Please design the stand-off that carries the sheet guard of a roller chain. Two are used on each machine, 120 a year in all.

Its front end stands on a flat aluminium bracket with an M6 thread. The guard's sheet, 1.5 mm aluminium 5052-H32, lies on its rear end, 75 mm behind the bracket. An M6 screw runs right through, from behind the guard into the bracket, and is tightened to about 4 kN. One hole in the guard is 6.6 mm round. The other is a slot 6.6 mm wide and 9.6 mm long, since that bracket moves when the chain is tightened. Behind the guard, the same screw holds the chain's cover on a second tube, 9 mm outside and 23 mm long, which presses on the sheet. The cover is of the same sheet, with the same hole and slot. On the bracket, the nearest bolt stands 17 mm from the post, centre to centre, on a 12 mm washer. The place is dry but gritty, and people will lean on the guard.

The screw does the holding, so the post has to take its squeeze, keep the distance and bear a lean on the guard. That makes it a plain tube, 75 mm long.

Its bore of 6.2 mm lets the M6 screw through. The outside is 12 mm, which leaves about 2.5 mm of seat on each side of the guard's 6.6 mm hole or slot. On the bracket, 17 − 6 − 6 = 5 mm remain between the post and the nearest bolt's washer. The tube's section is π/4 × (12² − 6.2²) = 83 mm², so 4 kN presses it with 48 MPa, well within free-cutting steel. A lean of 200 N across the guard, shared by two posts, bends each with 100 × 75 = 7500 N mm. On a section modulus of 158 mm³ that adds 47 MPa. The 95 MPa in all is well within cold-drawn free-cutting steel, which yields at about 400.

The slot sets the outside. It is longer than a 9 mm post is wide, so only two slivers of sheet would carry such a post, about 9 mm² together. There 4 kN would press with 445 MPa, and the sheet yields at about 190: it would crush and let the screw go slack. The 12 mm post has 53 mm² of seat at the slot, and presses with 75 MPa.

The tube behind the guard is 9 mm outside, and by itself would crush the guard's slot at one end and the cover's at the other. Its designer is asked for an M6 washer, 12 mm across and 1.6 mm thick, at each end, and to cut the tube 3.2 mm shorter, to 19.8 mm, so that the cover stays where it is.

Bright bar already has the right outside. It is sawn, drilled from both ends because the hole is twelve diameters deep, faced to length and zinc plated.

CAD program (CadQuery, mm):

```python
"""Guard post."""

import cadquery as cq

GUARD_POST_D, GUARD_POST_L = 12, 75  # wide enough for a seat all round the guard's slot
GUARD_BORE_D = 6.2
EDGE = 0.15

result = (
    cq.Workplane("XY")
    .circle(GUARD_POST_D / 2)
    .circle(GUARD_BORE_D / 2)
    .extrude(GUARD_POST_L)
    .faces("<Z or >Z")
    .edges()
    .chamfer(EDGE)
)
```
